- Carries armature current from a soldered lead to a motor's brass brush sleeve: 3.1 A steady, 11 A for 5 s.
- Datum: the brush's axis and the outer face of its plastic holder, 15.8 mm across.
- Sleeve: 10 mm across, standing up out of that face. The tag goes over it and is soldered to it.
- Above: a screw cap, 14.4 mm across, turns with its underside 1.0 mm from the datum and must not rub.
- Lead: 0.75 mm² copper, arriving from one side; its joint must be clear of the cap.
- Beside the holder the aluminium casting lies 2 mm below the datum.
- Brush changes must not disturb the joint. 85 °C.
- 12,000 a year.

A flat ring with an arm does the job and comes complete from strip in one die. Brass C260 punches cleanly and takes solder.

At 0.5 mm thick the tag fills half the space under the cap, so the cap turns 0.5 mm clear of it. The 10.1 mm hole drops over the sleeve with a gap that solder can fill. The ring is 13.5 mm across, inside the holder's face, which keeps it off the aluminium casting.

The arm is 4 mm wide and puts the lead's eye 10 mm from the axis. The eye's near edge is then 1.9 mm outside the cap. The 1.8 mm eye takes the stripped strands. Metal is least beside it: (4 − 1.8) × 0.5 = 1.1 mm², or 10 A/mm² during the 5 s peak. Radii of 1 mm join arm and ring, where handling the lead would bend it.

The model, in OpenSCAD:

```openscad
// Brush tag.

$fn = 96;

CAP_THREAD = 10;
BRUSH_PLAY = 0.1;
TAG_D = 13.5;
TAG_T = 0.5;
TAG_W = 4;
TAG_REACH = 10;
TAG_EYE_D = 1.8;

module blank() {
    difference() {
        // fillets where the tab meets the ring
        offset(r = -2 * TAG_T) offset(delta = 2 * TAG_T) union() {
            circle(d = TAG_D);
            hull() {
                circle(d = TAG_W);
                translate([TAG_REACH, 0]) circle(d = TAG_W);
            }
        }
        circle(d = CAP_THREAD + BRUSH_PLAY);
        translate([TAG_REACH, 0]) circle(d = TAG_EYE_D);
    }
}

module tag() {
    linear_extrude(height = TAG_T) blank();
}

tag();
```
